A small water tank in a robot mop needs a lid that seals against slopping and swings open 95° for filling; 20,000 are made a year. With the origin in the middle of the hinge axis, y to the rear, and in mm, the tank's rim lies at z 0, 2 thick, on corners (±24.5, −93.2), (±61, −35.2) and (±42.9, −2.4) of radius 8, and a foam gasket 3.2 wide and 2 thick is to be squeezed to 1.4 on it. The tank's hinge knuckles, 4.4 across, fill x 6 to 21 on both sides, with 2 mm pins that stand out to x 25, and a catch 19.6 wide swings about y −95.8, z −10.4, its hook gripping at a radius of 13.8 and reaching back to y −91.5; the hook should click over with a finger's push and be pushed aside by the falling lid.

Squeezing the foam to 1.4 mm sets the lid's underside at z 1.4. From there a rib 1.4 mm thick reaches 3 mm down inside the gasket. It locates the foam, stiffens the edge and enters the tank 1.1 mm clear of its wall. The top is a shallow dome that sheds water, cored to 2 mm.

The lid is moulded in ABS. Two ears, 4.4 mm across with 2.2 mm holes, sit outside the knuckles on the ends of the pins, and a slide forms each.

At the front a tongue stands out 1.1 mm. A 1 mm bevel under it pushes the hook aside as the lid falls. On top, a ramp leads the hook up to a ridge 0.3 mm high, which it passes while the lid sinks on its foam. Behind the ridge the face drops back at 28° to the hook's path, so the catch stays shut but a finger can open it.

CAD program (CadQuery, mm):

```python
"""Tank lid. The middle of the hinge axis lies at x 0, y 10.2, z 108.4."""

import math
from math import cos, radians, sin, tan
import cadquery as cq

THIN = 2
RIB = 1.4
DRAFT = 0.6
GAP = 0.3
GASKET_W = 3.1
LID, TANK, TANK_R = [(24.5, -83), (61, -25), (41, 11.2)], [(24.5, -83), (61, -25), (42.9, 7.8)], 8
TANK_RIM_Z = 108.4
LID_Z = 109.8
LID_TOP = 113.6
LID_DOME_R = 1400
HINGE_Y = 10.2
HINGE_Z = TANK_RIM_Z
HINGE_R = 2.2
HINGE_PIN = 2
HINGE_FROM = 6
HINGE_TO = 21
HINGE_EAR = 4
CATCH_Y = -85.6
CATCH_Z = 98
CATCH_W = 19.6
CATCH_R = 13.8
CATCH_LIP_Y = -81.3
CATCH_BARB = 0.3
RIDGE_TURN, RIDGE_SLOPE = 10.5, 28  # the ridge stands so many degrees behind the catch's pin, and its back falls so steeply
RIDGE_FOOT = RIDGE_TURN + math.degrees(CATCH_BARB / tan(radians(RIDGE_SLOPE)) / CATCH_R)
TONGUE, TONGUE_TIP, TONGUE_BEVEL = 1.1, 1.3, 1  # the lid's ramp up to the ridge: its length, its height at the tip, and the bevel under it that pushes the hook aside


def both(half):
    """A symmetric polygon from its right half."""
    return [*half, *[(-x, y) for x, y in half[::-1]]]


def rounded(points, radius, inset=0, z=0):
    """A counter-clockwise convex polygon, set in by inset, with round corners."""
    corners, count = [], len(points)
    r = radius - inset
    for i in range(count):
        before, at, after = (cq.Vector(*points[k % count], z) for k in (i - 1, i, i + 1))
        u, v = (at - before).normalized(), (after - at).normalized()
        turn = math.atan2(u.cross(v).z, u.dot(v))
        inward = cq.Vector(-(u + v).y, (u + v).x, 0).normalized()
        at = at + inward * (inset / cos(turn / 2))
        leg = r * tan(turn / 2)
        corners.append((at - u * leg, at + inward * (r / cos(turn / 2) - r), at + v * leg))
    edges = []
    for i, c in enumerate(corners):
        edges.append(cq.Edge.makeThreePointArc(*c))
        edges.append(cq.Edge.makeLine(c[2], corners[(i + 1) % count][0]))
    return cq.Wire.assembleEdges(edges)


def tapered(points, radius, *rows):
    """A drafted body through rows (z, inset) of a rounded polygon."""
    return cq.Workplane(obj=cq.Solid.makeLoft([rounded(points, radius, inset, z) for z, inset in rows], True))


def cross_bore(d, x0, x1, y, z):
    return cq.Workplane("YZ", origin=(x0, y, z)).circle(d / 2).extrude(x1 - x0)


def web(w, h, root, end, at=(0, 0)):
    """A drafted rib, w by h at its free end."""
    grow = 2 * abs(end - root) * tan(radians(DRAFT))
    return (
        cq.Workplane("XY", origin=(*at, end))
        .rect(w, h)
        .workplane(offset=root - end)
        .rect(w + grow, h + grow)
        .loft(ruled=True)
    )


def lid_dome(depth=0):
    centre = cq.Plane(origin=(0, -33, LID_TOP - LID_DOME_R), xDir=(0, 0, -1), normal=(1, 0, 0))
    return cq.Workplane(centre).sphere(LID_DOME_R - depth)


def about_catch(r, turn):
    """A point (y, z) at r from the catch's pin, so many degrees behind the upright."""
    return CATCH_Y + r * sin(radians(turn)), CATCH_Z + r * cos(radians(turn))


ear, front = HINGE_TO + GAP, LID[0][1]
lid = (
    tapered(both(LID), TANK_R, (LID_Z, 0), (LID_TOP + 1, 0.15))
    .intersect(lid_dome())
    .faces("%SPHERE")
    .edges()
    .fillet(1)
)
lid = lid.union(tapered(both(TANK), TANK_R, (LID_Z - 3, GASKET_W + 0.05), (LID_Z + 1, GASKET_W)))  # the rib that carries the gasket
lid = lid.cut(
    tapered(both(TANK), TANK_R, (LID_Z - 4, GASKET_W + RIB), (LID_TOP, GASKET_W + RIB + 0.1)).intersect(lid_dome(THIN))
)

for way in (1, -1):
    lid = lid.cut(
        web(
            HINGE_TO - HINGE_FROM + 2 * GAP,
            6,
            LID_TOP,
            LID_Z - 0.5,
            (way * (HINGE_FROM + HINGE_TO) / 2, HINGE_Y - HINGE_R + 2.85),
        )
    )
    lid = lid.union(cross_bore(2 * HINGE_R, way * (ear + 0.1), way * (ear + HINGE_EAR), HINGE_Y, HINGE_Z))
    lid = lid.cut(cross_bore(HINGE_PIN + 0.2, way * (HINGE_TO - 1), way * (HINGE_TO + HINGE_EAR + 1), HINGE_Y, HINGE_Z))

lid = lid.cut(
    web(CATCH_W + 2 * GAP, 6, LID_TOP + 1, LID_Z + 0.5, (0, CATCH_LIP_Y - 2.6))
    .cut(cross_bore(2 * CATCH_R, -CATCH_W, CATCH_W, CATCH_Y, CATCH_Z))
)

# a finger presses the lid shut, and this tongue leads the hook in and over the ridge
foot, crest = about_catch(CATCH_R, RIDGE_FOOT), about_catch(CATCH_R + CATCH_BARB, RIDGE_TURN)
tongue = (
    cq.Workplane("YZ")
    .polyline([
        (foot[0] + 0.5, LID_Z),
        (foot[0] + 0.5, foot[1] - 0.4),
        foot,
        crest,
        (front - TONGUE, LID_Z + TONGUE_TIP),
        (front - TONGUE, LID_Z + TONGUE_BEVEL),
        (front - TONGUE + TONGUE_BEVEL, LID_Z),
    ])
    .close()
    .extrude(CATCH_W / 2 - 0.5, both=True)
)

result = lid.union(tongue)
```
